Under a mower's deck a V-belt drives a generator, just above the spinning blade. Keep grass and stones off it. Datum: the crankshaft's axis at the deck's underside; sizes in mm.

- Engine pulley: 84 diameter, from 3 to 19 down. Below it a 44 sleeve continues to the blade.
- Generator pulley: 60 diameter, 228 away, moving 21 either way to fit and tension the belt. Its bolt head ends 21 down.
- The blade's wings pass 40 down.
- On the deck's upper face the engine's foot (113 radius) and the generator's plate lie flat, so nothing may stand proud there.
- It must come off from below for belt changes and must not hold water.
- 500 a year.

The belt lies in a 40 mm gap between deck and blade, so the guard is a shallow pan. It is 2 mm S235, laser-cut and folded.

It is 27 mm deep. The floor clears the generator's bolt head by 4 mm and the blade's wings by 13. Inside, it is 96 wide, 6 clear of the engine pulley on each side. It is 338 long, which keeps 5 mm beyond the generator pulley at full tension.

A 52 mm hole lets the sleeve through with 4 mm all round. Brims 21 mm wide lie against the deck, with four holes for M6 studs. The studs are clinched flush into the deck, because engine and generator cover them from above; the nuts come off from below. The floor's corners are left open and drain the pan.

The model, in CadQuery:

```python
"""Belt guard. A pan with four walls, which hangs from z = 0 and drains at its corners"""

import cadquery as cq

SIDES = (-1, 1)
CLEAR = {3: 3.4, 4: 4.5, 5: 5.5, 6: 6.6, 8: 9, 10: 11}
GUARD_T, GUARD_HALF, GUARD_BRIM, GUARD_DEPTH, GUARD_FROM, GUARD_TO = 2, 50, 21, 27, -52, 286
GUARD_STUDS = [(u, s * (GUARD_HALF + 11)) for u in (0, 255) for s in SIDES]
BLADE_SLEEVE_D = 44

t, gap, floor = GUARD_T, 0.5, -GUARD_DEPTH
middle = ((GUARD_FROM + GUARD_TO) / 2, 0, 0)

# half of the hat section, bent to an inside radius of t
pan = (
    cq.Workplane("YZ", origin=(GUARD_FROM + t + gap, 0, 0))
    .moveTo(0, floor)
    .lineTo(GUARD_HALF - 2 * t, floor)
    .tangentArcPoint((GUARD_HALF, floor + 2 * t), relative=False)
    .lineTo(GUARD_HALF, -2 * t)
    .tangentArcPoint((GUARD_HALF + t, -t), relative=False)
    .lineTo(GUARD_HALF + GUARD_BRIM, -t)
    .lineTo(GUARD_HALF + GUARD_BRIM, 0)
    .lineTo(GUARD_HALF + t, 0)
    .tangentArcPoint((GUARD_HALF - t, -2 * t), relative=False)
    .lineTo(GUARD_HALF - t, floor + 2 * t)
    .tangentArcPoint((GUARD_HALF - 2 * t, floor + t), relative=False)
    .lineTo(0, floor + t)
    .close()
    .extrude(GUARD_TO - GUARD_FROM - 2 * (t + gap))
    .mirror("XZ", union=True)
)

# corner relief
relief = (
    cq.Workplane("XY")
    .box(t - gap, 2 * GUARD_HALF, 2 * t, centered=(False, True, False))
    .translate((GUARD_FROM + t + gap, 0, floor))
)

# end wall, and the bend that joins it to the floor
corner = (
    cq.Workplane("XZ")
    .moveTo(GUARD_FROM + 8, floor)
    .lineTo(GUARD_FROM + 2 * t, floor)
    .tangentArcPoint((GUARD_FROM, floor + 2 * t), relative=False)
    .lineTo(GUARD_FROM, floor + 8)
    .lineTo(GUARD_FROM + t, floor + 8)
    .lineTo(GUARD_FROM + t, floor + 2 * t)
    .tangentArcPoint((GUARD_FROM + 2 * t, floor + t), relative=False)
    .lineTo(GUARD_FROM + 8, floor + t)
    .close()
    .extrude(GUARD_HALF - 2 * t, both=True)
)
wall = (
    cq.Workplane("XY")
    .box(t, 2 * GUARD_HALF, -gap - (floor + 2 * t), centered=(False, True, False))
    .translate((GUARD_FROM, 0, floor + 2 * t))
)
end = corner.union(wall)

sleeve_hole = cq.Workplane("XY").circle((BLADE_SLEEVE_D + 8) / 2).extrude(floor)
stud_holes = cq.Workplane("XY").pushPoints(GUARD_STUDS).circle(CLEAR[6] / 2).extrude(-t)

guard = (
    pan.cut(relief)
    .cut(relief.mirror("YZ", middle))
    .union(end)
    .union(end.mirror("YZ", middle))
    .cut(sleeve_hole)
    .cut(stud_holes)
)

result = guard
```
